- One of the two side plates of an 800 kg hand chain hoist. The chain sheave runs between them, and the gears lie outside this one.
- Datum: sheave axis, x and y in the plate, mm.
- Sheave journal: 29.8 diameter at (0, 0).
- Two gear shafts: 11.8 diameter at (0, ±30), turning in the plate. They end 0.3 mm short of its inner face, with 0.5 mm chamfers.
- Suspension pin end: 9.8 diameter at (16, 40). It ends 0.3 mm short of the outer face, with a 0.5 mm chamfer.
- Four M8 stay bolts at (±36, ±31), with 11 mm shoulders against the inner face.
- A gear cover, 52 x 112 mm with round ends, stands on the outer face; its flange lies under the stay bolts' nuts.
- Two chain guide pegs: 5.5 diameter at (26.9, -23.2) and (-26.9, 23.2).
- Chain stripper's tenon: 8 x 4 at (-25.4, -21.9), long side radial.
- At 800 kg, the pin end and the sheave journal each load the plate with 3.9 kN, and each gear shaft with about 2.9 kN. Proof load is a quarter more.
- The plate must lie inside a 140 mm circle.
- Greased journals; outdoor use.
- 20,000 a year.

The plate is a bearing for three shafts and a link in the load path, so I want one hard, flat piece without bushes. I choose 4 mm 16MnCr5, blanked and pierced from strip, then case hardened 0.4 mm deep so that the journals run straight in it.

Less the gap and the chamfer, the pin end and the gear shafts bear on 3.2 mm of the plate's 4. The pin end presses with 3,925 / (3.2 x 9.8) = 125 MPa, and a gear shaft with about 2,900 / (3.2 x 11.8) = 77 MPa. Both suit hardened steel.

The outline is 94 x 122 mm with its corners cut back and rounded at 16 mm, 124 mm across at most. It leaves at least 6 mm outside the stay bolt holes. The narrowest web, between a stay bolt hole and a guide peg hole, is 4.9 mm, still more than the thickness, so it survives piercing.

The sheave hole is 30 mm. The two gear holes are bored to 12 mm after blanking, because their spacing sets the gear mesh. Stay bolts get 8.2 mm holes, the guide pegs 6 mm, and the stripper a 9 x 4.2 mm slot.

The model, in CadQuery:

```python
"""Gear frame."""

from math import atan2, cos, degrees, radians, sin
import cadquery as cq

PLAY = 0.2  # of the stripper's tenon across its slot
PLATE = 4
FRAME_W, FRAME_H, FRAME_SIDE, FRAME_TOP, FRAME_R = 94, 122, 72, 30, 16
STAY_X = 36
STAY_Y = 31
STAY_HOLE = 8.2
STAY_ANGLE = degrees(atan2(STAY_Y, STAY_X))
TOP_PIN_AT = (16, 40)
TOP_PIN_HOLE = 10
PEG_R = 35.5
PEG_HOLE = 6
GUIDE_ANGLES, STRIPPER_ANGLE = (-STAY_ANGLE, 180 - STAY_ANGLE), 180 + STAY_ANGLE
TENON_R = 33.5
TENON_W = 8
JOURNAL_HOLE = 30
SECOND_GEAR, LOAD_GEAR = dict(module=2.5, teeth=8, shift=0.25, tip=25.6), dict(module=2.5, teeth=16, shift=-0.25, tip=43.7)
CENTRES = SECOND_GEAR["module"] * (SECOND_GEAR["teeth"] + LOAD_GEAR["teeth"]) / 2
GEAR_HOLE = 12


def polar(radius, angle):
    return (radius * cos(radians(angle)), radius * sin(radians(angle)))


def mirrored(points):
    return [*points, *((-x, y) for x, y in reversed(points))]


def frame_blank():
    return (
        cq.Workplane("XY")
        .polyline(mirrored([(FRAME_TOP / 2, -FRAME_H / 2), (FRAME_W / 2, -FRAME_SIDE / 2), (FRAME_W / 2, FRAME_SIDE / 2), (FRAME_TOP / 2, FRAME_H / 2)]))
        .close()
        .extrude(PLATE)
        .edges("|Z")
        .fillet(FRAME_R)
    )


def stripper_slot():
    return (
        cq.Workplane("XY")
        .box(TENON_W + 1, PLATE + PLAY, PLATE, centered=(True, True, False))
        .edges("|Z")
        .fillet(0.5)
        .translate((TENON_R, 0, 0))
        .rotate((0, 0, 0), (0, 0, 1), STRIPPER_ANGLE)
    )


frame = (
    frame_blank()
    .faces(">Z")
    .workplane(origin=(0, 0, 0))
    .hole(JOURNAL_HOLE)
    .rarray(2 * STAY_X, 2 * STAY_Y, 2, 2)
    .hole(STAY_HOLE)
    .pushPoints([TOP_PIN_AT])
    .hole(TOP_PIN_HOLE)
    .pushPoints([polar(PEG_R, angle) for angle in GUIDE_ANGLES])
    .hole(PEG_HOLE)
    .polarArray(CENTRES, 90, 360, 2)
    .hole(GEAR_HOLE)
    .cut(stripper_slot())
)

result = frame
```
